A solar tracker's panel tilts in this yoke, which itself turns on a motor. Origin: the pan axis at the top of that motor's horn; x along the tilt axis, y rearward, z up; mm.
- Pan horn, below z = 0: four 1 mm holes on a 7.5 radius, on the x and y axes; its central screw is fitted from above.
- Tilt horn: the same pattern, outer face at x = 22, axis at z = 28.
- Opposite pivot: a 6 mm sleeve from x = −19 to −25.
- Between them a motor and the arms that hold it swing within 25 of the tilt axis. Their lead, with a 7.6 × 2.5 plug, goes down through the yoke.
- Stops: the panel's carrier, its back 11 from the axis, must rest on the yoke when level. It is solid beyond x = ±15.5 only from 16 above the axis. At 8° from upright, a toe spanning x = −5 to 3 must land 26 below the axis, 13 to 15 ahead.
- Each motor stalls at 0.18 N m.
- Indoors; 1,000 yearly.

One strip of 2 mm aluminium, laser cut and bent up twice, gives a floor and two cheeks 44 mm apart inside. Both horns are screwed flat to it through 1.7 mm holes. At stall each of the four screws takes 0.18 / (4 × 0.0075) = 6 N. A 5 mm hole in the middle admits the central screw. The sleeve turns in a 6.3 mm hole.

The cheeks end 11 mm above the tilt axis, level with the carrier's back when it lies flat. Arms run 22 mm to the rear, so the carrier lands on them 16 to 20 mm behind the axis, with about 10 N at stall. The front corners are rounded at 11 mm about the axis and never pass the carrier's back plane.

The floor is only 22 mm deep, too short for the toe, so a 12 mm tongue reaches 16.5 mm forward. Two 5 × 9 mm windows beside the horn pass the plug.

CAD program (CadQuery, mm):

```python
"""Yoke."""

import cadquery as cq

SHEET, BEND_R = 2, 2  # all aluminium plates; inside radius of their bends
PLAY = 0.3  # in slots and bores of the plates
TAPPING_CLEAR = 1.7
HORN_HOLE_R = 7.5
HORN_SCREW_ROOM = 5
HORN_HOLES = [(HORN_HOLE_R, 0), (0, HORN_HOLE_R), (-HORN_HOLE_R, 0), (0, -HORN_HOLE_R)]
YOKE_W, CHEEK_W, AXIS_H = 48, 22, 28  # the width leaves room for servos up to 35.5 tall
TONGUE_W, TONGUE_REACH = 12, 16.5
STOP_REACH, STOP_H = 22, 5  # the cheeks' rear arms, on which the carrier's wings come to lie
LEAD_WINDOW_X, LEAD_WINDOW = 13.5, (5, 9)  # a servo plug passes through
CHEEK_X = YOKE_W / 2 - SHEET
SPACER_D = 6
AXIS_Z = -13


def bent_channel(width, length, height):
    """Sheet bent up at both sides, open at the top."""
    on_base = (True, True, False)
    outside = cq.Workplane().box(width, length, height, centered=on_base).edges("|Y and <Z").fillet(BEND_R + SHEET)
    inside = (
        cq.Workplane(origin=(0, 0, SHEET))
        .box(width - 2 * SHEET, length, height, centered=on_base)
        .edges("|Y and <Z")
        .fillet(BEND_R)
    )
    return outside.cut(inside)


top, half = AXIS_H - AXIS_Z - SHEET, CHEEK_W / 2
cheek = (
    cq.Workplane("YZ")
    .polyline([(-half, 0), (half, 0), (half, AXIS_H - half), (STOP_REACH, top - STOP_H), (STOP_REACH, top), (-half, top)])
    .close()
    .extrude(YOKE_W, both=True)
    .edges("|X and <Y and >Z")
    .fillet(half)
    .edges("|X")
    .filter(lambda e: e.Center().y > half - 1 and e.Center().z > SHEET)
    .fillet(2)
)
yoke = bent_channel(YOKE_W, 2 * STOP_REACH, top).intersect(cheek)

# the front tongue stops the bracket's toe
tongue = (
    cq.Workplane()
    .box(TONGUE_W, 2 * TONGUE_REACH, SHEET, centered=(True, True, False))
    .edges("|Z")
    .fillet(2)
)
yoke = yoke.union(tongue)

lead_windows = (
    cq.Workplane()
    .rarray(2 * LEAD_WINDOW_X, 1, 2, 1)
    .box(*LEAD_WINDOW, SHEET, centered=(True, True, False))
    .edges("|Z")
    .fillet(1.5)
)
yoke = yoke.cut(lead_windows)

# seats of the pan horn and the tilt horn
for seat in (cq.Plane.XY(), cq.Plane((CHEEK_X, 0, AXIS_H), (0, 0, -1), (1, 0, 0))):
    yoke = yoke.cut(
        cq.Workplane(seat)
        .circle(HORN_SCREW_ROOM / 2)
        .pushPoints(HORN_HOLES)
        .circle(TAPPING_CLEAR / 2)
        .extrude(SHEET)
    )

spacer_bore = (
    cq.Workplane(cq.Plane((-CHEEK_X, 0, AXIS_H), (0, 0, -1), (-1, 0, 0)))
    .circle((SPACER_D + PLAY) / 2)
    .extrude(SHEET)
)
result = yoke.cut(spacer_bore)
```
